- Job: the moving half of a drone arm's fold joint; it holds the outer tube.
- Datum: the arm's axis, level with the upright fold pin; x outward.
- The 6 mm pin stands 34 mm to the left, in two bushes 8 mm outside and 6 long. The other half's slot there is 18.4 mm high.
- The halves meet at x = 25 on a face 48 mm across.
- A locking sleeve, bore 45.4 mm, pushes inward on a shoulder at x = 30. Its 45 × 2 O-ring, in a 48.2 mm groove, slides on from the outer end. The sleeve moves 15 mm outward to unlock, then meets a 44 × 1.2 retaining ring at x = 68.
- The tube, 40 mm outside, starts at x = 31.
- A 22 × 11 mm plug passes through.
- Load: 216 N upward at x = 365.
- Rain and pesticide.
- 4,000 a year.

A tongue to one side, a flange and a thin barrel in one piece would waste most of a milled block. At 4,000 a year a die casting in A380 pays, with only the fits, grooves and holes machined.

The barrel is 45 mm outside and bored 40.2, so the tube is bonded over 41 mm. At the retaining ring's groove, 216 N × 0.297 m = 64 N m gives 25 MPa against a yield of about 160. Two small pins back up the bond at the sides, where bending stress is lowest.

The O-ring is squeezed (45 + 4 - 48.2) / 2 = 0.4 mm, or 20 %. It would be cut by a square edge, so the barrel's end has a 20° lead-in down to 43.5 mm. The retaining groove's inner flank is a 20° ramp too, while its outer flank stays square to hold the ring.

The tongue is 18 mm thick, 0.2 mm clear of the slot on each side. The cable bore is 25 mm; the plug measures 24.6 corner to corner.

The model, in FreeCAD:

```python
"""Hinge tip."""

import math
import FreeCAD as App
import Part
from FreeCAD import Vector

PIN_Y = 34
BUTT_X = 25
EYE_R = 8
TONGUE_T = 18
TONGUE_EDGE = 13
KNUCKLE_GROOVE_W, KNUCKLE_GROOVE_R, KNUCKLE_SAW_D, KNUCKLE_ARC = 3, 6, 20, (45, 150)  # parts the tongue's eye into two ribs
FLANGE_D, FLANGE_TO, BARREL_D, BARREL_TO = 48, 30, 45, 72
CABLE_BORE = 25
SEAT_BORE = 35
TUBE_D = 40
TUBE_FROM = 31
TUBE_SEAT = TUBE_D + 0.2
HINGE_DOWEL_X = 60
HINGE_DOWEL_SINK = 4  # the sleeve's O-ring slides over these holes as it goes on
RING_LEAD, RING_LEAD_ANGLE, RING_LEAD_R = 2, 20, 2  # its lead-in on the barrel, to ISO 3601-2; it goes on with silicone grease
KEEPER_X = 68
KEEPER_W = 1.2
KEEPER_GROOVE_D = 44
KEEPER_GROOVE_W = KEEPER_W + 0.1
X, Y, Z = Vector(1, 0, 0), Vector(0, 1, 0), Vector(0, 0, 1)


def tan(degrees):
    return math.tan(math.radians(degrees))


def polar(degrees, r=1):
    return Vector(r * math.cos(math.radians(degrees)), r * math.sin(math.radians(degrees)), 0)


def outline(points):
    return Part.Face(Part.makePolygon(points + points[:1]))


def pin(x, y, d, z0, z1, draft=1):
    """A round boss or core pin, d across at z0 and narrowing toward z1."""
    length = abs(z1 - z0)
    return Part.makeCone(d / 2, d / 2 - length * tan(draft), length, Vector(x, y, z0), Vector(0, 0, z1 - z0))


def turned(profile):
    """Revolves a profile of (diameter, place along the axis) about X."""
    return outline([Vector(s, 0, d / 2) for d, s in profile]).revolve(Vector(0, 0, 0), X, 360)


STOCK = 0.6  # left on castings for machining
TIP_CAST_END = BARREL_TO + STOCK
RING_LEAD_X, BARREL_NOSE_D = BARREL_TO - RING_LEAD, BARREL_D - 2 * RING_LEAD * tan(RING_LEAD_ANGLE)
KEEPER_RAMP_FOOT = KEEPER_X + KEEPER_W - KEEPER_GROOVE_W  # the groove's unloaded flank is a ramp, which the O-ring climbs as it goes on
KEEPER_RAMP_X = KEEPER_RAMP_FOOT - (BARREL_D - KEEPER_GROOVE_D) / 2 / tan(RING_LEAD_ANGLE)


def make_tongue():
    """The tongue, drafted 1.5 degrees each way from its middle plane."""
    inset = TONGUE_T / 2 * tan(1.5)

    def top(foot, inward):
        return foot + inward * inset + Z * (TONGUE_T / 2)

    def wall(a, a_inward, b, b_inward):
        return outline([a, b, top(b, b_inward), top(a, a_inward)])

    def sweep(foot, inward, centre, angle):
        return Part.LineSegment(foot, top(foot, inward)).toShape().revolve(centre, Z, angle)

    eye = Vector(0, PIN_Y, 0)
    start, end = eye + polar(-10, EYE_R), eye + polar(225, EYE_R)
    corner = Vector(7, TONGUE_EDGE, 0)
    low, high = Vector(BUTT_X + 2, TONGUE_EDGE, 0), Vector(BUTT_X + 2, 21.5, 0)
    knee = Vector(10.5, 21.5, 0)

    # headings of the two edges that meet the eye, and their inward normals
    lead = math.degrees(math.atan2(corner.y - end.y, corner.x - end.x))
    back = math.degrees(math.atan2(start.y - knee.y, start.x - knee.x))
    lead_in, back_in = polar(lead + 90), polar(back + 90)

    bend_r = 10  # the leads bend round this corner
    reach = bend_r * tan(-lead / 2)
    bend_from, bend_to = corner - polar(lead, reach), corner + X * reach

    # in order round the outline
    sides = [
        sweep(start, polar(170), eye, 235),
        sweep(end, lead_in, end, -45 - lead),
        wall(end, lead_in, bend_from, lead_in),
        sweep(bend_from, lead_in, bend_to + Y * bend_r, -lead),
        wall(bend_to, Y, low, Vector(-1, 1, 0)),
        wall(low, Vector(-1, 1, 0), high, Vector(-1, -1, 0)),
        wall(high, Vector(-1, -1, 0), knee, Vector(0, -1, 0)),
        sweep(knee, back_in, knee, 180 - back),
        wall(knee, back_in, start, back_in),
        sweep(start, polar(170), start, back - 80),
    ]
    rim = [e for f in sides for e in f.Edges if all(v.Z > TONGUE_T / 2 - 1e-4 for v in e.Vertexes)]
    half = sides + [Part.Face(Part.Wire(rim))]
    tongue = Part.Solid(Part.Shell(half + [f.mirror(Vector(0, 0, 0), Z) for f in half]))
    if tongue.Volume < 0:
        tongue.reverse()
    return tongue


def hinge_tip_casting():
    casting = turned([(CABLE_BORE, BUTT_X - 2), (FLANGE_D, BUTT_X - 2), (FLANGE_D, FLANGE_TO + STOCK), (BARREL_D + 2, FLANGE_TO + STOCK), (BARREL_D + 0.8, TIP_CAST_END),
                      (TUBE_D - 0.7, TIP_CAST_END), (TUBE_D - 2, TUBE_FROM + STOCK), (SEAT_BORE, TUBE_FROM + STOCK), (SEAT_BORE - 0.6, FLANGE_TO), (CABLE_BORE + 0.4, FLANGE_TO), (CABLE_BORE, BUTT_X - 1)])
    butt = [(BUTT_X - 1, 0), (BUTT_X - 0.3, 25), (0, 25), (0, -25), (BUTT_X - 0.3, -25)]
    casting = casting.cut(outline([Vector(x, -25, z) for x, z in butt]).extrude(Y * 50))
    casting = casting.fuse(make_tongue()).removeSplitter()
    for side in (1, -1):
        casting = casting.cut(pin(0, PIN_Y, 6.6, 0, side * TONGUE_T / 2, -2))
        casting = casting.cut(pin(6, 22.5, 4, side * TONGUE_T / 2, side * 2, 2))  # cores out the tongue's root
    return casting


def knuckle_groove():
    """The path of the saw round the eye."""
    eye = Vector(0, PIN_Y, -KNUCKLE_GROOVE_W / 2)
    a0, a1 = KNUCKLE_ARC[0], sum(KNUCKLE_ARC)
    middle = (a0 + a1) / 2
    saw_r = KNUCKLE_SAW_D / 2
    inner, path, outer = KNUCKLE_GROOVE_R, KNUCKLE_GROOVE_R + saw_r, KNUCKLE_GROOVE_R + KNUCKLE_SAW_D
    arcs = [
        Part.Arc(eye + polar(a0, outer), eye + polar(middle, outer), eye + polar(a1, outer)),
        Part.Arc(eye + polar(a1, outer), eye + polar(a1, path) + polar(a1 + 90, saw_r), eye + polar(a1, inner)),
        Part.Arc(eye + polar(a1, inner), eye + polar(middle, inner), eye + polar(a0, inner)),
        Part.Arc(eye + polar(a0, inner), eye + polar(a0, path) + polar(a0 - 90, saw_r), eye + polar(a0, outer)),
    ]
    return Part.Face(Part.Wire([arc.toShape() for arc in arcs])).extrude(Z * KNUCKLE_GROOVE_W)


def make_hinge_tip():
    spared, far = TONGUE_T / 2 + 0.05, KEEPER_X + KEEPER_W
    tip = hinge_tip_casting()
    tip = tip.cut(turned([(60, FLANGE_TO), (BARREL_D, FLANGE_TO), (BARREL_D, KEEPER_RAMP_X), (KEEPER_GROOVE_D, KEEPER_RAMP_FOOT), (KEEPER_GROOVE_D, far),
                          (BARREL_D, far), (BARREL_D, RING_LEAD_X), (BARREL_NOSE_D, BARREL_TO), (TUBE_SEAT + 1, BARREL_TO), (TUBE_SEAT, BARREL_TO - 0.5),
                          (TUBE_SEAT, TUBE_FROM), (0, TUBE_FROM), (0, BARREL_TO + 2), (60, BARREL_TO + 2)]))
    rings = [e for e in tip.Edges if isinstance(e.Curve, Part.Circle)
             and abs(e.Curve.Radius - BARREL_D / 2) < 0.01
             and any(e.Curve.Center.distanceToPoint(Vector(x, 0, 0)) < 0.01 for x in (KEEPER_RAMP_X, RING_LEAD_X))]
    tip = tip.makeFillet(RING_LEAD_R, rings)
    face = [(-26, -26), (26, -26), (26, -spared), (0, -spared), (0, spared), (26, spared), (26, 26), (-26, 26)]
    tip = tip.cut(outline([Vector(BUTT_X, y, z) for y, z in face]).extrude(X * -3))
    tip = tip.cut(knuckle_groove())
    tip = tip.cut(Part.makeCylinder(4, TONGUE_T + 2, Vector(0, PIN_Y, -TONGUE_T / 2 - 1)))
    for side in (1, -1):
        mouth, inward = Vector(HINGE_DOWEL_X, side * (BARREL_D / 2 + 1), 0), Vector(0, -side, 0)
        sink = HINGE_DOWEL_SINK / 2 + 1
        tip = tip.cut(Part.makeCylinder(1.5, 6, mouth, inward))
        tip = tip.cut(Part.makeCone(sink, 0, sink, mouth, inward))
    return tip


result = make_hinge_tip()
Part.show(result)
```
